A palletizing robot stands on a hollow steel pedestal, and this piece joins that pedestal to a concrete floor whose M20 anchors hold 20 kN each. Measured from the pedestal's vertical axis, four steel walls 12 mm thick stand on it in a square, leaning inward by 5°, with their inner faces 287 mm out at the bottom; the floor space is 900 mm square, and splash water that runs down inside the pedestal must get out. When the arm starts at its peak, a tipping moment of 17 kN m and a twist of 4.9 kN m arrive on top of 865 kg of weight, and 400 pieces are needed a year.

The tipping moment decides the size. I make the foot 780 mm square, with its outermost anchors 350 mm from the axis. If only the two farthest anchors held, 740 mm from the opposite edge, each would pull 17,000 / (2 x 0.74) = 11.5 kN, and I leave the weight out of that. There are eight 22 mm holes, at 350 by 240 and 240 by 350 mm, so the pattern is the same from each side.

An anchor sits 51 mm outside the wall. Its pull bends a strip about 100 mm wide with 586 N m, which makes 88 MPa in 20 mm plate. S235 carries that and welds well to the walls.

The middle is open, 480 mm square with 60 mm corner radii. That saves about 36 kg and still leaves 47 mm of plate inside each wall. The opening alone doesn't let the water out: the foot lies flat on the concrete, and a closed ring holds a pool up to 20 mm deep. So a slot 20 mm wide runs from the opening to the outer edge in the middle of one side, and that side must stand where the floor is lowest. The wall bridges the slot, and the strips that the anchors bend end 180 mm from it. The outer corners are cut off by 70 mm. Everything is one flat outline, so a laser cuts it complete.

CAD program (FreeCAD, mm):

```python
"""Pedestal foot."""

import FreeCAD as App
import Part
from FreeCAD import Vector


def four(u, v, centre=(0, 0)):
    return tuple((centre[0] + a * u, centre[1] + b * v) for a, b in ((1, 1), (-1, 1), (-1, -1), (1, -1)))


PED_FOOT, PED_FOOT_T = 780, 20
PED_DRAIN = 20  # width of the slot that lets water out under the wall
PED_ANCHORS = four(350, 240) + four(240, 350)


def cut_corners(side, corner):
    h, c = side / 2, side / 2 - corner
    corners = [(h, -c), (h, c), (c, h), (-c, h), (-h, c), (-h, -c), (-c, -h), (c, -h)]
    return Part.Face(Part.makePolygon([Vector(u, v, 0) for u, v in corners + corners[:1]]))


plate = cut_corners(PED_FOOT, 70).extrude(Vector(0, 0, PED_FOOT_T))

window = Part.makeBox(480, 480, PED_FOOT_T, Vector(-240, -240, 0))
upright = [e for e in window.Edges if e.BoundBox.ZLength > PED_FOOT_T / 2]
window = window.makeFillet(60, upright)

drain = Part.makeBox(PED_FOOT, PED_DRAIN, PED_FOOT_T, Vector(0, -PED_DRAIN / 2, 0))
anchors = [Part.makeCylinder(22 / 2, PED_FOOT_T, Vector(x, y, 0)) for x, y in PED_ANCHORS]

result = plate.cut([window, drain] + anchors).removeSplitter()
Part.show(result)
```
